The back pad of a weight bench needs a stiff base. Lengths are from the hinge axis, positive to the rear.

The finished pad runs from -47 to 903 mm. It is 268 mm wide at the front, 290 at 255 and 202 at 870, with a curved rear end. Its cover is 1 mm thick all round and wraps 25 mm under the edge, where it is stapled. Foam is glued on top.

The pad lies on two steel rails, 25 mm wide, centred 80 mm to each side and ending at 800. M8 bolts come up through them at 120 and 720. The pad must lie flat on the rails, hem or no hem. The user's shoulders can put 3,920 N on 400 mm of its length. 2,000 a year.

Staples and glue both want wood, so this is 18 mm plywood cut on a CNC router. Its outline follows the pad's, 1 mm inside it for the cover.

Between the rails it works as a bridge of 160 mm. 3,920 N in the middle gives 157 Nm over 400 mm of length, or about 7 MPa, which plywood bears well.

The hem would lift the pad off its rails. A rebate 1 mm deep and 25 mm wide therefore runs round the underside, as deep as the cover is thick, and the raised land inside it ends flush with the hem.

Four through holes of 10 mm, on the rails' centre lines at 120 and 720, take pronged M8 nuts driven in from above. The bolts then pull these into the board, and the foam hides them. The outline's corners are rounded at 27 mm.

CAD program (CadQuery, mm):

```python
"""Back board."""

import cadquery as cq

RAIL_Z = 80
RAIL_HOLES = (120, 720)
CORNER_R = 28
BOARD = 18
COVER = 1
WRAP = 25
T_NUT = (10, 11, 22, 1.5)
BACK_SIDE, BACK_TIP = ((-47, 134), (255, 145), (870, 101)), 903
BACK_NUTS = [(x, y) for x in RAIL_HOLES for y in (-RAIL_Z, RAIL_Z)]


def back_outline(inset):
    near, far = [[(x, side * y) for x, y in BACK_SIDE] for side in (-1, 1)]
    return (
        cq.Workplane("XY")
        .moveTo(*near[0])
        .threePointArc(near[1], near[2])
        .threePointArc((BACK_TIP, 0), far[2])
        .threePointArc(far[1], far[0])
        .close()
        .offset2D(-CORNER_R)
        .offset2D(CORNER_R - inset)
    )


outline = back_outline(COVER)
land = back_outline(WRAP + 1)
nuts = BACK_NUTS

result = (
    outline.extrude(BOARD - COVER)
    .translate((0, 0, COVER))
    .union(land.extrude(COVER))
    .faces(">Z")
    .workplane(origin=(0, 0, 0))
    .pushPoints(nuts)
    .hole(T_NUT[0])
)
```
